- Carries heat from flat oil tubes into the air that a fan draws between them.
- It fills a gap of 9.1 mm between two flat tube faces of aluminium brazing sheet, clad with filler. Both faces must touch it along its whole length.
- Three lengths lie side by side in each gap, so each has 63 mm along the tube. The tubes are 32 mm deep in the direction of the air.
- Each length must pass on about 22 W with the oil 35 K above the air. Take 80 W/m²K on its surface.
- Air with workshop dust and oil mist; tubes up to 80 °C.
- It carries only the clamping load while the core is joined.
- 216,000 a year.

The tube faces bring the filler, so the fin can be bare 3003 foil, 0.15 mm thick, brazed along its crests.

Sixteen waves of 3.9 mm make a length of 62.4 mm. The legs stand almost upright and leave about 1.8 mm between them for the air. Together they offer 16 × 2 × 9 × 30 × 2 faces = 17,300 mm². The foil is thick enough to carry the heat: with a half height of 4.55 mm the fin works at about 95 % of its ideal.

The strip is lanced into five rows of 6 mm, and alternate rows are set 0.9 mm apart sideways. Each row meets the air with a fresh edge, which improves heat transfer, and the whole shape can be folded from flat strip in one tool. Flat crests, 1.85 mm from bend to bend, give the braze some width. The height equals the gap, so clamping closes every contact.

CAD program (CadQuery, mm):

```python
"""Air fin."""

import math

import cadquery as cq

TUBE_PITCH = 14.1
TUBE_H = 5
FIN_T, FIN_WAVE, FIN_CREST, FIN_R = 0.15, 3.9, 1.85, 0.3
FIN_WAVES = 16
FIN_ROW, FIN_ROWS, FIN_SHIFT = 6, 5, 0.45  # rows that are lanced and offset break up the air in place of louvres
FIN_H = TUBE_PITCH - TUBE_H
FIN_SECTION = (FIN_WAVE, FIN_WAVES, FIN_H, FIN_T, FIN_CREST, FIN_R, FIN_SHIFT)


def strip_row(row, row_l, wave, count, height, t, crest, bend_r, shift):
    """One row of a corrugated strip, from trough to trough; every other row is shifted to the other side."""
    top, foot = crest / 2, wave / 2 - crest / 2
    # sideways step from the middle of the sheet to its two skins at a bend
    k = t / 2 * math.tan(math.atan2(height - t, foot - top) / 2)
    half = [(top + k, height), (foot + k, t), (wave / 2, t), (wave / 2, 0), (foot - k, 0), (top - k, height - t)]
    one = (
        cq.Workplane("YZ")
        .polyline(half + [(-x, y) for x, y in half[::-1]])
        .close()
        .extrude(row_l)
    )
    # inside of the bends, then outside
    one = (
        one.edges("|X")
        .filter(lambda e: abs(e.Center().y) < wave / 2 - t and t / 2 < e.Center().z < height - t / 2)
        .fillet(bend_r - t / 2)
    )
    one = (
        one.edges("|X and (>Z or <Z)")
        .filter(lambda e: abs(e.Center().y) < wave / 2 - t)
        .fillet(bend_r + t / 2)
    )

    offset = shift * (-1) ** row
    first = offset - (count + 1) / 2 * wave
    section = one.translate((0, first, 0))
    for i in range(1, count + 2):
        section = section.union(one.translate((0, first + i * wave, 0)))
    return section.intersect(cq.Workplane("XY").box(4 * row_l, wave * count, 4 * height))


section = FIN_SECTION
row_l = FIN_ROW
rows = FIN_ROWS

pair = [strip_row(row, row_l, *section) for row in (0, 1)]

strip = pair[0].translate((-rows / 2 * row_l, 0, 0))
for row in range(1, rows):
    strip = strip.union(pair[row % 2].translate(((row - rows / 2) * row_l, 0, 0)))

result = strip
```
